In the nose of a racing drone, two upright plates hold and shield the flight camera. This is one of them; 600 a year. Side view, datum at the camera's pivot, y forward, z up.

- The bottom plate's upper face is at z −20 and it is 3 thick. The top plate's underside is at z 15, it is 2 thick and ends at y −2.7. Standoffs 35 long set their distance.
- Both have slots 4.7 long and 2.15 wide, with full round ends, at y −21.7 and −8.5.
- M3 cross bars, 5 across, tie the pair at (1.2, 15) and (14, −13).
- A soft camera mount plugs into an opening 13 long and 15 high, corner radius 3, centred on (2, −3).
- The lens is 14 across, reaches 15 from the pivot and tilts up from 0 to 40 degrees. It must never be the first thing to hit the ground.

The plate has to sit without rattle once the standoff screws are tight.

For the lens, the front edge matters most. It stands about 2 mm or more ahead of the glass over the whole tilt, so flat ground meets the plate first.

The plate is routed from 2 mm phenolic laminate, which goes into the 2.15 mm slots by hand. Two tabs above and two below, each 3.2 mm long with small lead-in chamfers, fix it fore and aft: their corners meet the slots' round ends after about 0.07 mm either way. Sheet over 2.05 mm thick would jam there, so the corners of its tabs must first be eased with a file. The shoulders between them are 35.08 mm apart. That is 0.08 more than the standoffs, so tightening their screws nips the plate.

A router leaves a round inside corner, which would hold the shoulders off. Each tab therefore has relief cuts of 1.1 mm radius beside it. Ahead of the top plate, with 0.2 mm between, an ear rises past it to carry the upper cross bar. The bars' holes are 3.2 mm. The rear edge is cut back between the shoulders.

The part in CadQuery (millimetres):

```python
"""Camera plate. Drawn in side view: its x is the frame's y, its y the frame's z.
The origin is the frame's; the camera's pivot is at (122.5, 26)."""

import cadquery as cq

PLATE_T = 3
TOP_T = 2
STANDOFF_L = 35
ARM_Z = 6  # the bottom plate's upper face
BOTTOM_Z = ARM_Z - PLATE_T
TOP_Z = ARM_Z + STANDOFF_L
DECK_Z = TOP_Z + TOP_T
NOSE_Y = 119.8
M3_CLEAR = 3.2
LEAD_IN = 0.4  # on the tabs
CHEEK_T = 2
UPPER_BAR = (123.7, 41)
LOWER_BAR = (136.5, 13)
TAB_YS = (100.8, 114)
TAB_L = 3.2
RELIEF_R = 1.1
SHOULDER_NIP = 0.04  # each shoulder stands so far past the standoffs, so that their screws clamp the plate
EAR_Y = NOSE_Y + 0.2
CHEEK_TOP, CHEEK_FOOT = TOP_Z + SHOULDER_NIP, ARM_Z - SHOULDER_NIP
CHEEK_REAR = [(95, CHEEK_TOP, 0), (95, 36, 2), (102, 29, 5), (102, 18, 5), (95, 11, 2), (95, CHEEK_FOOT, 0)]
CHEEK_FRONT = [(124, CHEEK_FOOT, 6), (139, 7, 3), (143.5, 13, 4), (141, 35, 10), (126.5, 45.5, 4), (EAR_Y, 46, 2), (EAR_Y, CHEEK_TOP, 0)]  # 2 or more ahead of the lens at every tilt
WINDOW, WINDOW_W, WINDOW_H, CHEEK_WINDOW_R = (124.5, 23), 13, 15, 3  # takes the lens mount's plug


def profile(corners):
    """A closed outline through corners (u, v, radius)."""
    points = [corner[:2] for corner in corners]
    sketch = cq.Sketch().polygon([*points, points[0]])
    for u, v, r in corners:
        if r:
            sketch.reset().vertices(cq.selectors.NearestToPointSelector((u, v, 0))).fillet(r)
    return sketch.reset()


def cheek_window():
    return (
        cq.Workplane("XY")
        .center(*WINDOW)
        .rect(WINDOW_W, WINDOW_H)
        .extrude(CHEEK_T)
        .edges("|Z")
        .fillet(CHEEK_WINDOW_R)
    )


plate = cq.Workplane("XY").placeSketch(profile([*CHEEK_REAR, *CHEEK_FRONT])).extrude(CHEEK_T)
for shoulder, reach, tip in ((CHEEK_TOP, DECK_Z - CHEEK_TOP, ">Y"), (CHEEK_FOOT, BOTTOM_Z - CHEEK_FOOT, "<Y")):
    tabs = (
        cq.Workplane("XY")
        .pushPoints([(y, shoulder + reach / 2) for y in TAB_YS])
        .rect(TAB_L, abs(reach))
        .extrude(CHEEK_T)
        .edges("|Z")
        .edges(tip)
        .chamfer(LEAD_IN)
    )
    reliefs = (
        cq.Workplane("XY")
        .pushPoints([(y + way * (TAB_L / 2 + RELIEF_R), shoulder) for y in TAB_YS for way in (1, -1)])
        .circle(RELIEF_R)
        .extrude(CHEEK_T)
    )
    plate = plate.union(tabs).cut(reliefs)  # the cutter's relief at each tab

front_tab = TAB_YS[-1] + TAB_L / 2
ear_slot = (
    cq.Workplane("XY")
    .center((front_tab + EAR_Y) / 2, CHEEK_TOP)
    .slot2D(EAR_Y - front_tab, 2 * RELIEF_R)
    .extrude(CHEEK_T)
)
bar_holes = cq.Workplane("XY").pushPoints([UPPER_BAR, LOWER_BAR]).circle(M3_CLEAR / 2).extrude(CHEEK_T)

result = plate.cut(ear_slot).cut(cheek_window()).cut(bar_holes)
```
